A child's finger should work a small slide switch through a window in a toy's tail, and must not see or poke past it. Design the knob; 50,000 a year.

Datum: the switch's front face and its lever's axis at mid travel. The lever is 4 wide, 3 high and sticks out 4. It slides 4 mm in all, sideways, and takes about 4 N.

The tail's wall stands in front: inner face 1.6 to 2.2 from the datum, outer face about 3.5. Its window is 11.4 wide at the top and 12.3 at the bottom, and runs from 3.2 above the axis to 5 below, where a shelf closes it. The shelf runs on inward under the switch's front, and carries the edge of the switch's board. Under the window the wall steps outward, and its inner side there is 5.9 from the datum. The knob goes onto the switch before the tail is lowered over it, and must not come out through the window afterward.

The window has to be longer than the knob by the switch's travel, so a plain knob would leave a gap. A flange behind the wall closes it. It is 17.2 x 9.4 mm and 1.1 thick. With the lever at either end it still overlaps the window's sides by at least 0.4 mm. Below, it ends 0.3 above the shelf, and the board's edge stands behind that slit. Being larger than the window, it also keeps the knob in.

The flange starts 0.3 from the switch, so it does not rub there, and ends at 1.4, behind the wall's inner face.

The knob is 6.6 x 5.6 and ends 5.5 from the switch, about 2 mm proud of the tail: enough for a finger, little to knock. The wall's step passes it with 0.4 to spare as the tail is lowered. Three shallow grooves give grip.

It is moulded in ABS and pressed on the lever, in a socket 0.04 mm tight each way and chamfered at its mouth. The flange backs up that press fit.

The model, in CadQuery:

```python
"""Switch cover. Pressed on the lever, and shut in by its flange. z = 0 is the switch's front."""

import cadquery as cq

FINE_DRAFT = 0.5
CRUSH = 0.04
BOARD_Y = 42
SLIDE_SWITCH_H = 8
SLIDE_SWITCH_LEVER = 4
SLIDE_SWITCH_LEVER_X = 4
SLIDE_SWITCH_LEVER_Y = 3
SLIDE_SWITCH_TRAVEL = 4
SWITCH_Y = 31.3
KNOB = (6.6, 5.6)
KNOB_END = 82.8

SWITCH_FRONT = BOARD_Y + SWITCH_Y + SLIDE_SWITCH_H / 2
SHUTTER_Z = 0.3

flange, end = SHUTTER_Z + 1.1, KNOB_END - SWITCH_FRONT
grip = (SLIDE_SWITCH_LEVER_X - CRUSH, SLIDE_SWITCH_LEVER_Y - CRUSH)

knob = (
    cq.Workplane("XY", origin=(0, 0, flange))
    .placeSketch(cq.Sketch().rect(*KNOB).vertices().fillet(0.5))
    .extrude(end - flange, taper=FINE_DRAFT)
)
socket = cq.Workplane("XY", origin=(0, 0, SHUTTER_Z)).rect(*grip).extrude(SLIDE_SWITCH_LEVER - SHUTTER_Z)
lead_in = cq.Workplane("XY", origin=(0, 0, SHUTTER_Z)).rect(grip[0] + 0.6, grip[1] + 0.6).extrude(0.4, taper=45)
grooves = cq.Workplane("XY", origin=(0, 0, end - 0.4)).rarray(1.8, 1, 3, 1).rect(0.8, 8).extrude(1.4)

cover = (
    cq.Workplane("XY", origin=(0, 0, SHUTTER_Z))
    .rect(KNOB[0] + 2 * SLIDE_SWITCH_TRAVEL + 2.6, KNOB[1] + 3.8)
    .extrude(flange - SHUTTER_Z)
    .edges("|Z")
    .fillet(1)
    .union(knob)
    .cut(socket)
    .cut(lead_in)
    .cut(grooves)
)

result = cover
```
